A drone rotor has two folding blades, one either side of its axis. Each swings on a steel bush of 12 mm diameter round an M8 countersunk screw, 42 mm from the axis. The screws thread into a hub below. Held at one end only, they would bend.

Design the piece that holds them at the top. It lies on the two bushes and on two posts of the hub, all 15 mm high. It also keeps a 22 mm spring washer pressed on each blade. Each blade pulls outward with about 5.8 kN at top speed, and half of that comes to this piece. The rotor turns at 3,050 rpm in rain and dust. We build 1,600 rotors a year.

The two blades pull in opposite directions, so a straight strap between the screws cancels the load within itself. It is 24 mm wide, which covers the 22 mm spring washers, with round ends and 111 mm overall. That leaves 9.3 mm of metal outside each hole.

The plate is 6 mm thick. The 8.4 mm holes are countersunk to 17.9 mm, so the cone goes 4.75 mm deep and the heads lie flush. The section through the hole is the weakest: 71 mm² remain, and 2.9 kN gives 41 MPa.

I mill it from 7075-T6 flat bar and anodise it. A strong alloy suits a part whose load returns at every start. Holes and countersinks are cut together, so both screws seat evenly. The top has a recess 54 x 14 mm, 2 mm deep; 116 mm² remain under it, more than at the holes.

The part in CadQuery (millimetres):

```python
"""Hub plate."""

import cadquery as cq

PIVOT_R = 42
HUB_PLATE_T = 6
SIDES = (1, -1)

HUB_PLATE_HOLES = [(side * PIVOT_R, 0) for side in SIDES]
HUB_PLATE_W, HUB_RECESS = 24, (54, 14, 2)

result = (
    cq.Workplane("XY")
    .slot2D(2 * PIVOT_R + 3 + HUB_PLATE_W, HUB_PLATE_W)
    .extrude(HUB_PLATE_T)
    .faces(">Z")
    .workplane(origin=(0, 0, HUB_PLATE_T))
    .slot2D(*HUB_RECESS[:2])
    .cutBlind(-HUB_RECESS[2])
    .faces(">Z")
    .workplane(origin=(0, 0, HUB_PLATE_T))
    .pushPoints(HUB_PLATE_HOLES)
    .cskHole(8.4, 17.9, 90)
)
```
